Each of a stator's 18 slots needs a liner that keeps a 400 V inverter-fed winding off the steel, in class F heat, soaked in resin afterwards; that makes 54,000 a year. The steel pack is 80 mm long, and measured from the motor's axis the slot runs from 32.5 to 45 mm, widening from 5.8 to 10.2 mm between parallel teeth, with 2 mm radii at its floor and a 2.5 mm mouth toward the axis, where a separate cap closes it after winding.

The liner must be thin, because it takes room from the copper, and tough enough for wire being pulled in. I take a class F insulating film with a PET core, 0.3 mm thick. It is fed from the coil, creased and cut off, which needs no mould and suits 54,000 a year.

It is folded into a U that lies along both flanks and the floor and is open toward the mouth. The creases have a 1.7 mm inner radius, so the outside follows the slot's 2 mm corners and doesn't bridge them.

The legs stop 0.1 mm short of the slot's top, leaving the mouth free for the wire. At 86 mm the liner stands 3 mm out of each end of the pack, where the coils bend over the steel's edge and would otherwise be nearest to it.

CAD program (build123d, mm):

```python
"""Slot liner."""

import math
from build123d import *

SHEETS = 160
SHEET_T = 0.5
STACK_L = SHEETS * SHEET_T
SLOTS = 18
TOOTH_W = 5.6
SLOT_TOP = 32.5
SLOT_FLOOR = 45
SLOT_R = 2
FILM_T, LINER_CUFF, LINER_GAP = 0.3, 3, 0.1  # thickness; how far it stands out of each end of the pack; how far the legs stop short of the slot's top


def slope(length, angle):
    return length * math.tan(math.radians(angle))


def section(*points, plane=Plane.XZ):
    """Closed outline through the points; a third figure rounds that corner."""
    with BuildSketch(plane) as half:
        with BuildLine():
            Polyline(*[p[:2] for p in points], close=True)
        make_face()
        for r, z, radius in (p for p in points if len(p) == 3):
            fillet(half.vertices().sort_by_distance((r, z, 0))[0], radius)
    return half.sketch


SLOT_PITCH = 360 / SLOTS


def slot_side(x, inset=0):
    """Half width of the slot on +x, between parallel-sided teeth."""
    return slope(x, SLOT_PITCH / 2) - (TOOTH_W / 2 + inset) / math.cos(math.radians(SLOT_PITCH / 2))


def film(path, z):
    """Section of a strip of film along its middle line; a third figure is the inner radius of a crease."""
    points = [Vector(*corner[:2]) for corner in path]
    runs = [(b - a).normalized() for a, b in zip(points, points[1:])]
    faces = {1: [], -1: []}
    for corner, point, before, after in zip(path, points, runs[:1] + runs, runs + runs[-1:]):
        mitre = (before + after).rotate(Axis.Z, 90) * (FILM_T / 2 / (1 + before.dot(after)))
        for side, face in faces.items():
            outside = side * before.cross(after).Z < 0
            face.append((point.X + side * mitre.X, point.Y + side * mitre.Y, *[radius + FILM_T * outside for radius in corner[2:]]))
    return section(*faces[-1], *faces[1][::-1], plane=Plane.XY.offset(z))


def slot_fold(tips, back, inset, radius):
    """Middle line of a U that lies along both sides of the slot."""
    return [(tips, -slot_side(tips, inset)), (back, -slot_side(back, inset), radius), (back, slot_side(back, inset), radius), (tips, slot_side(tips, inset))]


LINER_PATH = slot_fold(SLOT_TOP + LINER_GAP, SLOT_FLOOR - FILM_T / 2, FILM_T / 2, SLOT_R - FILM_T)

with BuildPart() as liner:
    extrude(film(LINER_PATH, -LINER_CUFF), STACK_L + 2 * LINER_CUFF, dir=(0, 0, 1))

result = liner.part
```
